- Carries a gripper's thumb and bevel wheel on a fixed 4 mm axle. Datum: motor axis at the axle; heights z; x and angles from the thumb's arm.
- Two bearings 4 x 9 x 4 mm, centred at z 9 and -3.5.
- Fixed eye between them: 7 mm across, z -1 to 2.5, with a 5.4 mm land down to -1.5; on a 5 mm plate, z -2.5 to 2.5, toward the wrist, at 98.5 to 140.5 degrees. Under the eye the plate is recessed 11.5 mm across, up to z -1. Assembly from the front.
- Wheel: 10.5 mm bore, z 6.5 to 10; on 8 mm radius, M2 screws at 4.5, 124.5 and 244.5 degrees, 2.5 mm dowel at 154.5.
- Below: recess 11.5 mm across to z -5.5, 9.4 mm to -5.9.
- Thumb: two M2.5 screws at x 31 and 40, in 4 mm sleeves, seated at z 7.5.
- Stop: fixed 4 mm buffer, 7.8 mm radius, 38.5 to 80.5 degrees.
- Load: 20 N along the axle, at x 63, y -24.
- Ten a year.

The load tilts the carrier with 20 x 67.2 = 1344 N mm, or 107 N on each bearing at their 12.5 mm spacing. One bearing is above the eye and one below, so the carrier becomes a fork: a 3.5 mm plate over the eye, and an 11 mm boss reaching under it, open toward the wrist by a 5 mm gap.

The fork's back is half a tube, 11 x 7.8 mm. It bends with 107 x 6.5 = 700 N mm, about 40 MPa. The arm, 10 x 3.5 mm, sees about 50 MPa at its root. 7075-T6 takes both easily and keeps the jaw light.

A 10.5 mm spigot centres the wheel outside and holds the upper bearing inside. A shoulder under that bearing takes the gear's thrust. Against a push downward no shoulder bears, so both outer rings, a light press in their seats, are also bonded there with retaining compound. The stop slot is 4.4 mm wide.

Both seats, the spigot and every hole are milled in one set-up, so that the bearings line up; a keyseat cutter reaches the lower seat through the shoulder. The gap is cut last.

The model, in CadQuery:

```python
"""Thumb carrier."""

from math import cos, degrees, radians, sin
import cadquery as cq

M2 = 2
M25 = 2.5
DOWEL_D = 2.5
EDGE = 0.3
SLIP = 0.01
PRESS, PIN_PRESS = 0.01, 0.02  # what a finished seat is under its bearing, and under its pin
DOWEL_SEAT = DOWEL_D - PIN_PRESS
SHAFT_D = 4
JAW_BEARING, BEARING_TOP = (SHAFT_D, 9, 4), 11  # 684ZZ, static rating 225 N; it stands a little out of its wheel
JAW_SEAT = JAW_BEARING[1] - PRESS
SHOULDER_BORE = 7.8
BOSS_D = 11
THUMB_SPAN, FORK_PLAY = 12.5, 0.5  # between those bearings' centres; the fork's room along the pivot
WHEEL_FLOOR = 6.5
WHEEL_BACK = 10
WHEEL_PIN_R = 8
WHEEL_SCREWS = (-14, 106, 226)
WHEEL_DOWEL = 16
ARM_W, HUB_R, HUB_FILLET, SPIGOT_D, CARRIER_Z = 10, 10.8, 3, 10.5, 3
ARM_CORNER = 2
THUMB_NECK, THUMB_TONGUE_W, THUMB_STEP, THUMB_SEAT = 28, 6, 27, 7.5  # the tongue is thicker beyond the step
THUMB_SCREWS = (31, 40)
SLEEVE_D = 4
SLEEVE_NOSE = 0.8
STOP_R = 7.8
STOP_ANGLE = -60
STOP_SLOT = 4.4
BUFFER_D = 4
THUMB_POSE = 241
WHEEL_POSE = 19.5
SHUT, OPEN, OVERTRAVEL = -21.5, 18.5, 2  # the driver brakes by OPEN, and the buffers lie the overtravel beyond it
BEARING_SEAT = BEARING_TOP - JAW_BEARING[2]
LOWER_LAND = BEARING_TOP - THUMB_SPAN
BEARING_FOOT = LOWER_LAND - JAW_BEARING[2]  # the underside of the thumb's lower bearing
FORK_Z, BOSS_END = LOWER_LAND - FORK_PLAY, BEARING_FOOT + FORK_PLAY
THUMB_TO_WHEEL = WHEEL_POSE - THUMB_POSE  # the middle of the wheel's teeth, seen from the thumb's arm; its screws and dowel are counted from there


def polar(radius, angle):
    return radius * cos(radians(angle)), radius * sin(radians(angle))


THUMB_PINS = [polar(WHEEL_PIN_R, THUMB_TO_WHEEL + a) for a in (*WHEEL_SCREWS, WHEEL_DOWEL)]
STOP_SLACK = degrees((STOP_SLOT - BUFFER_D) / 2 / STOP_R)
WIDEST = OPEN + OVERTRAVEL
STOP_SWEEP = WIDEST - SHUT - 2 * STOP_SLACK  # the buffer meets one end of the slot at each
THUMB_SLOT = (STOP_ANGLE - THUMB_POSE - WIDEST + STOP_SLACK, STOP_SWEEP)


def level(z):
    return cq.Workplane("XY", origin=(0, 0, z))


def stop_slot(start, sweep):
    inner, outer = STOP_R - STOP_SLOT / 2, STOP_R + STOP_SLOT / 2
    middle, end = start + sweep / 2, start + sweep
    return (
        cq.Workplane("XY")
        .moveTo(*polar(outer, start))
        .threePointArc(polar(outer, middle), polar(outer, end))
        .tangentArcPoint(polar(inner, end), relative=False)
        .threePointArc(polar(inner, middle), polar(inner, start))
        .tangentArcPoint(polar(outer, start), relative=False)
        .close()
    )


def hub_and_arm(end, thickness):
    arm = level(CARRIER_Z).box(end, ARM_W, thickness, centered=(False, True, False))
    return (
        level(CARRIER_Z).circle(HUB_R).extrude(thickness)
        .union(arm)
        .edges("|Z").edges("<X").fillet(HUB_FILLET)
        .edges("|Z").edges(">X").fillet(ARM_CORNER)
    )


def thumb_carrier_blank():
    thickness = THUMB_SEAT - CARRIER_Z
    tongue = (
        level(CARRIER_Z)
        .polyline([
            (THUMB_NECK - ARM_CORNER, -ARM_W / 2),
            (THUMB_SCREWS[1], -THUMB_TONGUE_W / 2),
            (THUMB_SCREWS[1], THUMB_TONGUE_W / 2),
            (THUMB_NECK - ARM_CORNER, ARM_W / 2),
        ])
        .close()
        .extrude(thickness)
    )
    tip = level(CARRIER_Z).center(THUMB_SCREWS[1], 0).circle(THUMB_TONGUE_W / 2).extrude(thickness)
    return hub_and_arm(THUMB_NECK, thickness).union(tongue).union(tip)


# the wheel's seat
wheel_seat = (
    level(WHEEL_FLOOR)
    .box(2 * THUMB_STEP, 3 * HUB_R, HUB_R, centered=(True, True, False))
)
# centres the wheel and holds the upper bearing
spigot = level(WHEEL_FLOOR).circle(SPIGOT_D / 2 - SLIP).extrude(WHEEL_BACK - WHEEL_FLOOR)
# holds the lower one, under the fixed eye
boss = level(BOSS_END).circle(BOSS_D / 2).extrude(CARRIER_Z - BOSS_END)

carrier = (
    thumb_carrier_blank()
    .cut(wheel_seat)
    .union(spigot)
    .union(boss)
    .faces(">Z").edges().chamfer(EDGE)
)

carrier = (
    carrier.copyWorkplane(level(WHEEL_BACK))
    .pushPoints([(0, 0)])
    .cboreHole(SHOULDER_BORE, JAW_SEAT, WHEEL_BACK - BEARING_SEAT)
)

# this bearing stops on the eye's land
lower_seat = level(BOSS_END).circle(JAW_SEAT / 2).extrude(LOWER_LAND + EDGE - BOSS_END)
# the fork's gap, toward the wrist
fork_gap = (
    level(FORK_Z)
    .box(BOSS_D, 2 * BOSS_D, CARRIER_Z - FORK_Z, centered=(False, True, False))
    .rotate((0, 0, 0), (0, 0, 1), -THUMB_POSE)
)
carrier = carrier.cut(lower_seat).cut(fork_gap)

carrier = (
    carrier.copyWorkplane(level(WHEEL_BACK))
    .pushPoints(THUMB_PINS[:-1]).hole(M2)
    .pushPoints(THUMB_PINS[-1:]).hole(DOWEL_SEAT)
)
carrier = (
    carrier.copyWorkplane(level(THUMB_SEAT))
    .pushPoints([(x, 0) for x in THUMB_SCREWS])
    .cboreHole(M25, SLEEVE_D, SLEEVE_NOSE)
)
carrier = carrier.cut(stop_slot(*THUMB_SLOT).extrude(WHEEL_BACK, both=True))

result = carrier
```
